- Sliding face under the moving jaw of a cart gripper. The jaw is steel and slides 50 mm on a steel foot, several times an hour.
- Datum: the gripper's middle line, and y from the arm's swivel axis.
- Jaw's underside, half widths: 12 mm at y = 642, 16 at 657, then 37.4 up to 686, and 59 from there to 695. It has M4 threads at y = 664, 26 mm either side.
- Two 8 mm shoulder screws at y = 649 and 688 pass through into the jaw and run in a slot of the foot, 8.5 mm wide. Their shoulders are 16 mm long and also span the 12 mm foot and a 0.5 mm washer.
- The jaw presses down with about 0.6 kN when it clamps.
- Dust, no grease.
- 300 a year.

Steel on steel without grease would score and waste clamping force, so the jaw needs a dry bearing face that can be replaced. Acetal slides well on steel and comes as sheet, from which the laser cuts the outline directly.

I give it the jaw's full outline. That makes about 3,000 mm² of contact beside the slot, and 600 N then press with only 0.2 MPa.

The shoulders leave 16 − 12 − 0.5 = 3.5 mm. A 3 mm sheet takes that up but for 0.5 mm, so the jaw slides freely and can't lift far.

Two countersunk M4 screws hold the shoe. Their countersinks are opened to 9.6 mm, so the heads lie 0.3 mm under the sliding face and stay clear of the foot as the acetal wears. The shoulder screws pass through 8.4 mm holes without touching, so the slot guides the jaw and not the plastic.

The part in build123d (millimetres):

```python
"""Carrier shoe."""

from math import radians, sin, tan
from build123d import *

SIDES = (1, -1)
CLEAR = {3: 3.4, 4: 4.5, 5: 5.5, 6: 6.6, 8: 9.0}


def both(points):
    """The points and their mirror images across x = 0."""
    return [(s * p[0], *p[1:]) for s in SIDES for p in points]


FOOT_Z = 140
FOOT_T = 12
FOOT_TOP = FOOT_Z + FOOT_T
END_PLAY = 0.3
HOOK_X = 40
HOOK_Y = 700
HOOK_W = 36
TOGGLE_T = 6
TOGGLE_W = 18
TOGGLE_HALF = 50
CARRIER_T = 20
CARRIER_TAIL = 642
SHOE_T = 3
PAD_T = 5
GUIDE_YS = (649, 688)
GUIDE_D = 8
SHOE_SCREWS = both([(26, 664)])
CARRIER_Z, CARRIER_FACE, CARRIER_HALF = FOOT_TOP + SHOE_T, HOOK_Y - PAD_T, TOGGLE_HALF - 2 * (TOGGLE_T + END_PLAY)
PAD_Z = CARRIER_Z + CARRIER_T / 2
SHOE_SINK = 0.3
SHOE_SINK_D = 2.24 * 4 + 2 * SHOE_SINK
JAW_PIN = (CARRIER_FACE - 19, PAD_Z)
HIGH = (Align.CENTER, Align.CENTER, Align.MAX)
CUT = Mode.SUBTRACT


def level(z):
    return Plane.XY.offset(z)


def spots(points, way):
    """Places on a face, with z pointing out of it: holes go in there, and screws sit there."""
    return [Location(Plane(p, z_dir=way)) for p in points]


def below(z, points):
    return spots([(x, y, z) for x, y in points], (0, 0, -1))


def bore(places, d, depth):
    with Locations(*places):
        Cylinder(d / 2, depth, align=HIGH, mode=CUT)


def rounded(corners):
    """A flat face through corners (x, y) or (x, y, radius)."""
    ends = []
    for k, c in enumerate(corners):
        p = Vector(*c[:2])
        a, b = ((Vector(*corners[i % len(corners)][:2]) - p).normalized() for i in (k - 1, k + 1))
        r, half = c[2] if len(c) > 2 else 0, radians(a.get_angle(b)) / 2
        ends.append((p + a * (r / tan(half)), p + (a + b).normalized() * (r / sin(half) - r), p + b * (r / tan(half))) if r else (p, None, p))
    edges = []
    for (start, mid, stop), following in zip(ends, ends[1:] + ends[:1]):
        edges += [Edge.make_three_point_arc(start, mid, stop)] if mid else []
        edges += [Edge.make_line(stop, following[0])] if (following[0] - stop).length > 1e-6 else []
    return Face(Wire(edges))


def symmetric(half):
    """A whole outline from its half at +x."""
    return [*half, *[(-c[0], *c[1:]) for c in half[::-1]]]


GUIDES = [(0, y) for y in GUIDE_YS]


def carrier_outline():
    wing, neck, back = HOOK_X + HOOK_W / 2 + 1, JAW_PIN[0] + TOGGLE_W / 2 + 1, SHOE_SCREWS[0][1] - 7
    return rounded(symmetric([(12, CARRIER_TAIL, 4), (16, back, 6), (CARRIER_HALF, back, 4), (CARRIER_HALF, neck, 1), (wing, neck, 1), (wing, CARRIER_FACE, 1)]))


with BuildPart() as shoe:
    with BuildSketch(level(FOOT_TOP)):
        add(carrier_outline())
    extrude(amount=SHOE_T)
    bore(below(FOOT_TOP, GUIDES), GUIDE_D + 0.4, SHOE_T)
    bore(below(FOOT_TOP, SHOE_SCREWS), CLEAR[4], SHOE_T)
    with Locations(*below(FOOT_TOP, SHOE_SCREWS)):  # the heads lie under the sliding face
        Cone(CLEAR[4] / 2, SHOE_SINK_D / 2, (SHOE_SINK_D - CLEAR[4]) / 2, align=HIGH, mode=CUT)

result = shoe.part
```
